Lower member of a parallelogram that lifts a 300 kg load. It swings 35 degrees up and down about a fixed pivot, which is the datum; x runs along the arm.

- Cross tubes for the pivots, welded in: 114.3 mm outside and 230 mm long at x = 0 and 1,200, and 76.1 mm at x = 470.
- The forks at both ends are 236 mm wide inside.
- A parallel arm runs 300 mm higher, measured vertically; its underside lies 60 mm below its centre line.
- Loads: 38 kN of compression with the load far out; about 4 kNm of twist with the load to one side; and, if the balancing air is gone, a stop that pushes up with 44 kN at x = 205, 140 mm to one side of the centre line, against 6.3 kN at the far end.
- Three cable mounts with M5 screws underneath, at x = 80, 560 and 880.
- Weight counts, as the arm is itself lifted. 40 a year.

Twist asks for a closed section, so I take standard hollow section in S355, 200 x 120 x 6 mm, laid flat. The width carries the cross tubes close to their ends, and the 120 mm depth just takes in the 114.3 mm tubes.

The stop governs, by bending, twist and plain shear. Bending: 6.3 kN x 0.995 m = 6.3 kNm on 146,000 mm³ is 43 MPa. The stop's offset adds 44 kN x 0.14 m = 6.2 kNm to the load's 4 kNm of twist, and 10.2 kNm / (2 x 22,100 mm² x 6 mm) = 38 MPa of shear if both turn the same way. In the top and bottom walls, bending and twist count as √(43² + 3 x 38²) = 79 MPa. The side walls have it worse: between pivot and stop they also carry 44 - 6.3 = 38 kN, which on two walls of 120 x 6 mm is 26 MPa on average and about 30 at mid-height. With the twist that counts as √3 x (38 + 30) = 118 MPa, against a yield of 355. Compression gives only about 11 MPa, in its own case. With the arms at 35 degrees, 126 mm stay free between them.

The section is sawn to 1,161 mm, from x = 19.5 to 1,180.5. There the top and bottom walls just meet the end tubes, while the side walls are cut to wrap round them. All tube cut-outs have 0.4 mm of room for welding. The mounts screw into M5 threads in the bottom wall.

The model, in build123d:

```python
"""Lower arm."""

from build123d import *

WELD_GAP = 0.4
ARM_L, ARM, LINK_X = 1200, (200, 120, 6), 470
BOSS_D = 114.3
LINK_BOSS_D = 76.1
ARM_END = 19.5
LOWER_TIES = (80, 560, 880)
CUT = Mode.SUBTRACT


def hollow(width, height, wall):
    """EN 10219 hollow section."""
    with BuildSketch() as sketch:
        RectangleRounded(width, height, 2 * wall)
        RectangleRounded(width - 2 * wall, height - 2 * wall, wall, mode=CUT)
    return sketch.sketch


def drill(diameter, spots, depth, face=Plane.XY):
    """Plain holes from a plane along its normal."""
    add([Solid.make_cylinder(diameter / 2, depth, face.shift_origin(face.from_local_coords(spot))) for spot in spots], mode=CUT)


ties = LOWER_TIES

with BuildPart() as piece:
    extrude(Plane.YZ.offset(ARM_END) * hollow(*ARM), ARM_L - 2 * ARM_END)
    side = Plane.XZ.offset(-ARM[0] / 2)
    drill(BOSS_D + WELD_GAP, [(0, 0), (ARM_L, 0)], ARM[0], side)
    drill(LINK_BOSS_D + WELD_GAP, [(LINK_X, 0)], ARM[0], side)
    drill(5, [(x, 0) for x in ties], ARM[2], Plane.XY.offset(-ARM[1] / 2))

result = piece.part
```
